- Needed: 20,000 a year, without forging dies.
- The ring turns with a spindle shaft at 15,000 rpm and carries it on a row of balls.
- Shaft seat 35 mm, 0 to 0.004 mm tight; shaft shoulder 41 mm in diameter with a fillet of up to 1 mm. Spacers and shoulder clamp the ring in a 14 mm width.
- 17 balls of 7.938 mm run round it on a 49 mm pitch circle, centres 7.03 mm from its back face. They touch it on a line leaning 15° toward the front.
- A cage of 48.6 mm bore surrounds it; grease must pass between them.
- Worst radial blow: 4.6 kN on one ball, at no more than 4,200 MPa.
- Worst thrust: 11 kN over all the balls, leaning the contacts to 27°. They must not overrun the groove's edge.
- Before matching, it should fit either way round.

Contact stress decides the groove. This ring curves away from the ball, so the groove follows it closely, at 4.09 mm radius or 0.515 of the ball's diameter. The 4.6 kN blow then gives about 3,940 MPa; at 0.53 it would be about 4,500.

Under full thrust the contact reaches about 51° up the flank. Shoulders of 44.3 mm end the groove at 53° and still leave 2.15 mm below the cage for grease. Both shoulders are equal and the groove is exactly midway, so the ring has no wrong side until it is matched. About 3 mm of steel remains under the groove.

The bore corners are 1.4 mm, clear of the shaft's fillet, and leave a flat face for the 41 mm shoulder to press on. Such stresses need hardened 100Cr6. Turning from tube avoids dies; the bore, faces, shoulders and groove are ground after hardening, and the groove is lapped.

The model, in FreeCAD:

```python
"""Inner ring. A groove midway between two equal shoulders: the ring fits either way round."""

import math
import FreeCAD as App
import Part
from FreeCAD import Vector

BORE = 35  # ISO 492 class 5, for a js4 shaft seat that is matched 0 to 0.004 tight
WIDTH = 14
CORNER_R = 1.4  # at the bore; ISO 582, clears a fillet of 1 on the shaft
EDGE_BREAK = 0.15
BALL_D = 7.938  # 5/16 inch, grade 10 of ISO 3290
CONTACT_ANGLE = 15  # suffix C
PITCH_D = 49  # keeps the balls' centres inside the cage's wall
INNER_SHOULDER_D = 44.3
INNER_GROOVE_R = 0.515 * BALL_D
CONTACT_LINE = Vector(math.cos(math.radians(CONTACT_ANGLE)), 0, -math.sin(math.radians(CONTACT_ANGLE)))
INNER_OFFSET = CONTACT_LINE * (INNER_GROOVE_R - BALL_D / 2)
INNER_GROOVE = Vector(PITCH_D / 2 + INNER_OFFSET.x, 0, WIDTH / 2)


def rims(shape, diameter):
    """The circular edges of the given diameter."""
    return [e for e in shape.Edges
            if isinstance(e.Curve, Part.Circle) and abs(e.Curve.Radius - diameter / 2) < 1e-6]


ring = Part.makeCylinder(INNER_SHOULDER_D / 2, WIDTH).cut(Part.makeCylinder(BORE / 2, WIDTH))
ring = ring.makeFillet(CORNER_R, rims(ring, BORE))
ring = ring.makeChamfer(EDGE_BREAK, rims(ring, INNER_SHOULDER_D))
groove = Part.makeTorus(INNER_GROOVE.x, INNER_GROOVE_R, Vector(0, 0, INNER_GROOVE.z))
ring = ring.cut(groove)

result = ring
Part.show(result)
```
